Behind a robot's removable face, one plate carries two display modules, a motion sensor and a lamp strip, and takes 50 N when a child presses an eye; 60 are needed a year, for indoor use. From the face's lower edge and centreline, it hangs on four M3 standoffs, 15 mm long, at 54.5 each side and 108 up, and at 44 and 12, and a shelf begins 25 mm behind the face. The displays, at 37.5 each side and 69 up, have screw holes 26 mm square, sit on 3 mm spacers, and have pins over an area of 30.5 x 12.7 that reach 9 mm back; the sensor's holes are at 14 each side and 34 up, the lamps' at 28.8 and 3, both on 10 mm spacers, with plugs behind them on the centreline at 42 and 3.

The pins and plugs decide the shape: they point backward, so the plate has windows where they pass. Those behind the displays are 36 x 15 mm, and clear the pins by over 1 mm all round.

It is laser-cut from 6 mm birch plywood. That leaves 4 mm to the shelf for screw heads, and gives the small tapping screws 4 to 5 mm of thread in 1.6 mm pilots: a 9.5 mm screw less the 1.6 mm board and 3 mm spacer leaves 4.9.

Four more windows save weight. At eye height 7.5 and 4.5 mm of wood remain beside each display's window. A 50 N push enters at the display's screws and bends them with about 830 N mm, or 830 / (12 x 6² / 6) = 12 MPa, which 6 mm plywood bears along or across its face grain.

The plate measures 126 x 120 mm, just enough to take in all four standoffs and the lamps' screws.

CAD program (CadQuery, mm):

```python
"""Eye carrier. It carries eyes, nose and lamps behind the face; their plugs pass through its windows."""

import cadquery as cq

PLY6 = 6
M3_HOLE = 3.4
PILOT = 1.6
EYE = 32
EYE_X = 37.5
EYE_Z = 69
NOSE_Z = 34
CARRIER_SCREWS = [(s * x, z) for x, z in ((54.5, 108), (44, 12)) for s in (1, -1)]
LAMP_PITCH = 14.4
LAMP_BOARD_Z = 3
LAMP_HOLES_X = (-2 * LAMP_PITCH, 2 * LAMP_PITCH)
EYE_HOLES = 26
NOSE_HOLES = 28
SIDES = (1, -1)


def grid(width, height):
    return [(u * width / 2, v * height / 2) for u in SIDES for v in SIDES]


def rounded_plate(points, width, height, radius):
    return (
        cq.Workplane("XY")
        .pushPoints(points)
        .rect(width, height)
        .extrude(PLY6)
        .edges("|Z")
        .fillet(radius)
    )


eyes = [(s * EYE_X, EYE_Z) for s in SIDES]
pilots = [(x + dx, z + dz) for x, z in eyes for dx, dz in grid(EYE_HOLES, EYE_HOLES)]
pilots += [(s * NOSE_HOLES / 2, NOSE_Z) for s in SIDES]
pilots += [(x, LAMP_BOARD_Z) for x in LAMP_HOLES_X]

carrier = (
    rounded_plate([(0, -3 + 120 / 2)], 126, 120, 5)
    .cut(rounded_plate(eyes, EYE + 4, 15, 2))
    .cut(rounded_plate([(0, NOSE_Z + 8)], 14, 10, 2))
    .cut(rounded_plate([(0, 0)], 14, 20, 2))
    .cut(rounded_plate([(0, 99)], 80, 18, 6))
    .cut(rounded_plate([(0, EYE_Z), *[(s * EYE_X, NOSE_Z) for s in SIDES]], 30, 28, 6))  # for lightness
    .faces(">Z")
    .workplane(origin=(0, 0, PLY6))
    .pushPoints(pilots)
    .hole(PILOT)
    .faces(">Z")
    .workplane(origin=(0, 0, PLY6))
    .pushPoints(CARRIER_SCREWS)
    .hole(M3_HOLE)
)

result = carrier
```
